A robot's screen head tilts on a pivot bar. An actuator below moves it. This part links head, bar and actuator.

Datum: middle of the head's face, y to the rear, z square to the face, millimetres.

- It lies under the head's flat plate, whose underside is at z −15, and is bolted to it by M5 at (±30,93).
- Two M5 screws at (±38,−70) pass through it into the pivot bar, a hexagon 19 across flats whose upper flat is at z −18. The pivot axis is at y −70, z −27.5.
- Actuator pin: 6 across, along x, at y −96, z −124. The actuator's fork has a slot 3.4 wide, centred on x 57.5.
- A guest leaning on the head puts 420 N on that pin, roughly square to the line from pivot to pin.
- The plate's socket window, 84 × 70 with its centre at y −10, must stay open.
- It swings between stand legs 140 apart.
- The head's shell closes it in below: the floor's inside is at z −42.5, with an opening for stand and lever over x ±86, y −122 to −14.
- A circuit board 100 wide lies under the spine, centred on x 0, from y −1 to 71. Its underside is at z −33, and its parts reach up to z −24.

Quantity: 1,000 a year.

The fork's 3.4 mm slot admits a 3 mm sheet, so I fold the whole part from 3 mm aluminium and let one side run on as the lever. No joint then lies between the pin and the spine.

It is a channel, 118 mm wide over its flanges, which clears the legs by 11 mm a side. The flat spine reaches from y −90 to 105, over both bar screws and both bolts, with the socket window cut through. The flanges stop short of the bar and stiffen the spine behind it.

The lever is the critical place. At its root the 420 N acts at about 101 mm, so 42,000 N mm falls on a section 3 × 27 mm: roughly 120 MPa, against some 190 MPa yield. It therefore tapers from a wide root to an 8 mm radius round the pin. The pin's hole is drilled and reamed only after folding, in a jig that holds the part by its bar screws' holes, so that the bend's scatter does not shift it in y or z. Sideways it still does: half a degree in the fold moves the lever's end, 103 mm below the bend, by 0.9 mm, and the fork leaves only 0.2 mm a side. The lever is thin enough to spring over into the slot with some 10 N.

The part in FreeCAD (millimetres):

```python
"""Head yoke. A channel under the plate; its flat front end is screwed down on the pivot bar."""

import math
import FreeCAD as App
import Part
from FreeCAD import Vector

HEAD_CENTRE = (0, -20, 1106)
HEAD_RAISED = 30
PLATE_TOP = -11
PLATE_T = 4
PLATE_WINDOW = (84, 70)
PLATE_WINDOW_Y = -10
PIVOT_IN_HEAD, LEVER, LEVER_LEAN = (-70, -27.5), 100, 15  # this lever turns the actuator's 40 mm into the whole tilt
YOKE_T, YOKE_HALF, YOKE_SPINE, YOKE_EDGE, LEVER_ROOT = 3, 56, (-90, 105), -40, (-56, -24)
YOKE_BOLTS, BAR_SCREWS = [(-30, 93), (30, 93)], [(x, PIVOT_IN_HEAD[0]) for x in (-38, 38)]
PIN_D = 6
CLEAR = {3: 3.4, 4: 4.5, 5: 5.5, 6: 6.6, 8: 9}
X = Vector(1, 0, 0)
Z = Vector(0, 0, 1)
HEAD = App.Placement(Vector(*HEAD_CENTRE), App.Rotation(X, HEAD_RAISED))
PIVOT = HEAD.multVec(Vector(0, *PIVOT_IN_HEAD))
YOKE_TOP = PLATE_TOP - PLATE_T
LEVER_X = YOKE_HALF + YOKE_T / 2
LEVER_PIN = PIVOT + Vector(LEVER_X, LEVER * math.sin(math.radians(LEVER_LEAN)), -LEVER * math.cos(math.radians(LEVER_LEAN)))


def flange(root, out, up, width, height, t, r=0):
    """A right-angle bend of inside radius t, and its leg. root: the middle of the sheet's edge on the inside of the bend; height counts from there."""
    along = out.cross(up)
    start = root - along * (width / 2)

    def at(a, b):
        return start + out * a + up * b

    c = math.sqrt(0.5)
    profile = Part.Wire([
        Part.LineSegment(at(0, 0), at(0, -t)).toShape(),
        Part.Arc(at(0, -t), at(2 * t * c, t - 2 * t * c), at(2 * t, t)).toShape(),
        Part.LineSegment(at(2 * t, t), at(2 * t, height)).toShape(),
        Part.LineSegment(at(2 * t, height), at(t, height)).toShape(),
        Part.LineSegment(at(t, height), at(t, t)).toShape(),
        Part.Arc(at(t, t), at(t * c, t - t * c), at(0, 0)).toShape(),
    ])
    leg = Part.Face(profile).extrude(along * width)
    if r:
        corners = [e for e in leg.Edges
                   if abs((e.CenterOfMass - root).dot(up) - height) < 1e-4 and abs(e.Length - t) < 1e-4]
        leg = leg.makeFillet(r, corners)
    return leg


t, under, (py, pz) = YOKE_T, YOKE_TOP - YOKE_T, PIVOT_IN_HEAD
length = YOKE_SPINE[1] - YOKE_SPINE[0]
tip = HEAD.inverse().multVec(LEVER_PIN)
across = (tip - Vector(tip.x, py, pz)).normalize().cross(X) * -8

spine = Part.makeBox(2 * (YOKE_HALF - t), length, t, Vector(t - YOKE_HALF, YOKE_SPINE[0], under))
window = Part.makeBox(PLATE_WINDOW[0], PLATE_WINDOW[1], t,
                      Vector(-PLATE_WINDOW[0] / 2, PLATE_WINDOW_Y - PLATE_WINDOW[1] / 2, under))
window = window.makeFillet(10, [e for e in window.Edges if e.BoundBox.ZLength > t / 2])
holes = [Part.makeCylinder(CLEAR[5] / 2, t, Vector(x, y, under)) for x, y in YOKE_BOLTS + BAR_SCREWS]
spine = spine.cut([window] + holes)

flanges = [flange(Vector(side * (YOKE_HALF - t), (LEVER_ROOT[0] + YOKE_SPINE[1]) / 2, under), X * side, Z * -1,
                  YOKE_SPINE[1] - LEVER_ROOT[0], under - YOKE_EDGE, t, 8 * (side < 0)) for side in (-1, 1)]

# One flange runs on as the actuator's lever
outline = [(LEVER_ROOT[0], YOKE_EDGE), *[(p.y, p.z) for p in (tip - across, tip + across)], (LEVER_ROOT[1], YOKE_EDGE)]
points = [Vector(YOKE_HALF, y, z) for y, z in outline]
lever = Part.Face(Part.makePolygon(points + points[:1])).extrude(X * t)
pin = Vector(YOKE_HALF, tip.y, tip.z)
lever = lever.fuse(Part.makeCylinder(8, t, pin, X)).removeSplitter()
lever = lever.cut(Part.makeCylinder(PIN_D / 2, t, pin, X))

result = spine.multiFuse(flanges + [lever]).removeSplitter()
Part.show(result)
```
